- Under a floor robot, this frame keeps the sweeping roller in its housing and lets dirt through. The owner takes it off by hand to clear hair.
- Datum: floor z = 0, robot's middle x = 0, nose −y; mm.
- Roller: 40 across, 164 long, axis at y −10, z 20; its vanes touch the floor.
- Housing: underside z 10. Four ledges with tops at z 21 and 14 wide: at x ±66 facing the nose at y −35, at x ±69 facing the tail at y 15. Inner faces of its end walls: x −96.5 and 84.5.
- Roller's loose bearing block: x −89.5 to −82.5; it must not slide outward.
- Roller's drive end: a round spigot, 25 across on the roller's axis, from x 82.5 to the gear case, which starts at x 86.7 and reaches down to z 4.5.
- A 1 mm rubber lip, 164 long, hangs behind the roller, its front face at y 8.5.
- The robot's belly, z 10, starts ahead of y −39.5; the housing tilts against it about an axis at y −50, z 23, by 3° down and 4.5° up. The belly's opening ends at y 19.5 and at x −99.3, with a screw post 7 across in that corner, at x −97, y 20.
- A hollow in the belly, 20 wide and 2 deep, at x 0 and y −53 to −41, lets a fingertip behind the frame. The battery's cover ahead, down to z 8, ends at y −54.5.
- It slides over 20 mm door sills. Grit, hair, damp.
- Yearly need: 100,000.

It has to let go by hand, thousands of sills must not catch it, and it must leave the roller free. An ABS moulding does this with its own snap arms and no screws.

The frame is 2.4 mm thick round a mouth of 165 × 38 mm. Four arms hook over the housing's ledges with 0.7 mm of bite. They are 1.5 mm thick at the root and bend over about 12 mm, so the strain is 1.5 × 1.5 × 0.7 / 12² = 1.1%, which ABS takes again and again if the root is rounded. A sharp inner corner at the root could double the strain there to 2.2%, and the arms might crack after repeated cleaning. So the frame has a groove along each arm's inner face, 1.2 mm wide and 1 mm deep, with a round bottom; 1.4 mm of the frame stays under it. Their barbs are ramped both ways, so a pull frees them.

Ahead of the roller a sloped ridge runs down to z 3.6, and runners at both ends reach the same height; they lift the frame over a sill. The front edge is bevelled and stays 1 mm below the belly, which leaves room to tilt.

A tab outside the bearing block, 0.2 mm away, keeps it in. Alone it couldn't: the arms slide along the ledges, so frame and block could shift 2.5 mm outward, until the far runner rubbed on the vanes, which end at x 80. So two more tabs, 2 mm high, stand inside the housing's end walls: one 0.2 mm from its wall, at x −96.3 to −94.3, y −20 to 0, the other 0.6 mm from its wall, at x 82.5 to 83.9, y −30 to −24, clear of the spigot. The walls are 181 mm apart, and over that length frame and housing can each come out 0.3 mm off; the 0.8 mm of play takes that up. A bar behind the mouth backs the rubber lip.

CAD program (CadQuery, mm):

```python
"""Brush cover. It snaps to the housing and floats with it."""

import math
import cadquery as cq

DRAFT, FINE = 1, 0.6  # degrees: usual draft, and on tall ribs and cores
THIN = 2
SIDES = (1, -1)  # left, right


def tan(degrees):
    return math.tan(math.radians(degrees))


BELLY = 10
ROLLER_Y = -10
ROLLER_Z = 20
ROLLER_L = 164
TUNNEL_X = (-96.5, 84.5)
SPIGOT_D = 25
CATCH_X, CATCH_Y, CATCH_Z = (66, 69), (-35, 15), 21
COVER_Y, COVER_FLANGE, COVER_LOW, COVER_SKID, LIP_Y = (-47, -38.5, 17.5), BELLY - 1, BELLY - 2.4, 3.6, ROLLER_Y + 18.5


def box(x0, x1, y0, y1, z0, z1):
    return cq.Workplane("XY", origin=(x0, y0, z0)).box(x1 - x0, y1 - y0, z1 - z0, centered=False)


def across(points, x0, x1):
    """A profile (y, z) extruded along x."""
    return cq.Workplane("YZ", origin=(x0, 0, 0)).polyline(points).close().extrude(x1 - x0)


def catches():
    """x, y and the way that its ledge faces, for each catch of the brush cover."""
    return [(s * x, y, way) for x, y, way in zip(CATCH_X, CATCH_Y, (-1, 1)) for s in SIDES]


CAP_X = (-ROLLER_L / 2 - 7.5, -ROLLER_L / 2 - 0.5)

(front, step, rear), half, left, under = COVER_Y, ROLLER_L / 2 + 0.5, TUNNEL_X[0] - THIN, COVER_LOW + 0.5
ramp = [(ROLLER_Y - 26, under), (ROLLER_Y - 17, COVER_SKID)]

cover = (
    cq.Workplane("XY", origin=(0, 0, COVER_LOW))
    .polyline([(left, front), (half + 2.5, front), (half + 2.5, rear), (left + 6.5, rear), (left, rear - 5.5)])
    .close()
    .extrude(BELLY - COVER_LOW)
    .edges("|Z")
    .fillet(4)
)
cover = (
    cover.union(across([*ramp, (ROLLER_Y - 15, COVER_SKID), (ROLLER_Y - 18.5, under)], -half - 1, half + 1))
    .union(box(-half - 1, half + 1, LIP_Y + 1, LIP_Y + 3, COVER_SKID + 1.2, under))
    .union(box(CAP_X[0] - 2.2, CAP_X[0] - 0.2, ROLLER_Y - 10, ROLLER_Y + 10, BELLY, BELLY + 2))  # keeps the roller's cap in
    # this and the next keep the frame from sliding along its ledges
    .union(box(TUNNEL_X[0] + 0.2, TUNNEL_X[0] + 2.2, ROLLER_Y - 10, ROLLER_Y + 10, BELLY, BELLY + 2))
    .union(box(half, TUNNEL_X[1] - 0.6, ROLLER_Y - 20, ROLLER_Y - 14, BELLY, BELLY + 2))
)

for s in SIDES:
    inset = under * tan(FINE)
    drafted = (
        cq.Workplane("XZ")
        .polyline([(s * half, under), (s * (half + 2.5), under), (s * (half + 2.5 - inset), 0), (s * (half + inset), 0)])
        .close()
        .extrude(90, both=True)
    )
    skid = across([*ramp, (LIP_Y + 3, COVER_SKID), (LIP_Y + 6, under)], s * half, s * (half + 2.5))
    cover = cover.union(skid.intersect(drafted))

spigot = cq.Workplane("YZ", origin=(half - 1, ROLLER_Y, ROLLER_Z)).circle((SPIGOT_D + 0.5) / 2).extrude(9)
cover = (
    cover.cut(box(-half, half, ROLLER_Y - 18.5, LIP_Y + 1, COVER_LOW, BELLY))
    .cut(box(-200, 200, front, step, COVER_FLANGE, BELLY))
    .cut(spigot)
    # slides over a threshold
    .cut(across([(front - 1, COVER_FLANGE - 0.4), (front - 1, COVER_LOW), (front + 2.5, COVER_LOW)], -200, 200))
)

for x, y, way in catches():  # ramped both ways, each lets go at 12 N
    arm = [(0.15, BELLY - 1), (0.15, CATCH_Z - 0.25), (-0.7, CATCH_Z + 0.6), (-0.7, CATCH_Z + 1), (0.5, CATCH_Z + 3.2), (1.4, CATCH_Z + 3.2), (1.65, BELLY - 1)]
    top = 5 - (30 - (BELLY - 1)) * tan(DRAFT)
    drafted = (
        cq.Workplane("XZ", origin=(x, y, 0))
        .polyline([(-5, BELLY - 1), (5, BELLY - 1), (top, 30), (-top, 30)])
        .close()
        .extrude(5, both=True)
    )
    cover = cover.union(across([(y + way * u, z) for u, z in arm], x - 5.2, x + 5.2).intersect(drafted))
    groove = (
        cq.Workplane("YZ", origin=(x - 5.2, 0, 0))
        .moveTo(y + way * 0.15, BELLY)
        .lineTo(y + way * 0.15, BELLY - 0.4)
        .threePointArc((y - way * 0.45, BELLY - 1), (y - way * 1.05, BELLY - 0.4))
        .lineTo(y - way * 1.05, BELLY)
        .close()
        .extrude(10.4)
    )
    cover = cover.cut(groove)  # rounds the root, where the arm is strained most

result = cover
```
